Two motor drivers in a sealed outdoor box shed up to 7 W each through the box's wall into a heat sink on its outside. Something must lie between wall and sink that carries the heat and keeps rain out of the screw holes. The sink's flat base is 105 x 29 mm. Two M4 screws pass through it, 35 mm either side of its middle and 8 mm from its lower long edge, and the wall is 1.52 mm sheet that may be slightly uneven. 24 are needed a year.

Paste would carry the heat but wouldn't seal reliably under rain, and a plain rubber seal would block the heat. A sheet of heat-conducting silicone does both jobs, and a laser cuts it without a die.

I keep it thin, 0.5 mm, pressed to 0.4. That still fills the wall's unevenness. Taking 1 W/m K for the sheet, 0.0004 / (1 × 0.0030) = 0.13 K/W, so 7 W warm it by about 1 K. A 3 mm seal of the same stuff would cost some 7 K.

It covers the sink's whole base, because every bit of area carries heat and keeps water further from the holes. Those are 4.5 mm, plain clearance for the M4 screws, with at least 5.7 mm of sheet between hole and edge. The corners are rounded to 1 mm.

The model, in build123d:

```python
"""Sink gasket. Heat-conducting silicone sheet between sink and wall, which seals the screws' holes."""

from build123d import *

SINK = (48, 105, 29)
SINK_GASKET = (0.5, 0.1)  # thickness, squeeze
BOTH = (1, -1)
CLEAR = {3: 3.4, 4: 4.5, 5: 5.5, 6: 6.6, 8: 8.4}
SINK_SCREWS = [(s * 35, 8) for s in BOTH]


def about(size, middle=0):
    return middle - size / 2, middle + size / 2


def outline(points, plane=Plane.XY):
    """A sketch through corners (u, v), or (u, v, radius) where they are rounded."""
    if sum(a[0] * b[1] - a[1] * b[0] for a, b in zip(points, [*points[1:], points[0]])) < 0:
        points = points[::-1]
    with BuildSketch(plane) as section:
        Polygon(*[p[:2] for p in points], align=None)
        for u, v, radius in (p for p in points if len(p) == 3):
            fillet(section.vertices().sort_by_distance((u, v, 0))[0], radius)
    return section.sketch


def window(u, v, radius, plane=Plane.XY):
    return outline([(u[0], v[0], radius), (u[1], v[0], radius), (u[1], v[1], radius), (u[0], v[1], radius)], plane)


with BuildPart() as part:
    with BuildSketch():
        add(window(about(SINK[1]), (0, SINK[2]), 1))
        with Locations(*SINK_SCREWS):
            Circle(CLEAR[4] / 2, mode=Mode.SUBTRACT)
    extrude(amount=SINK_GASKET[0])

result = part.part
```
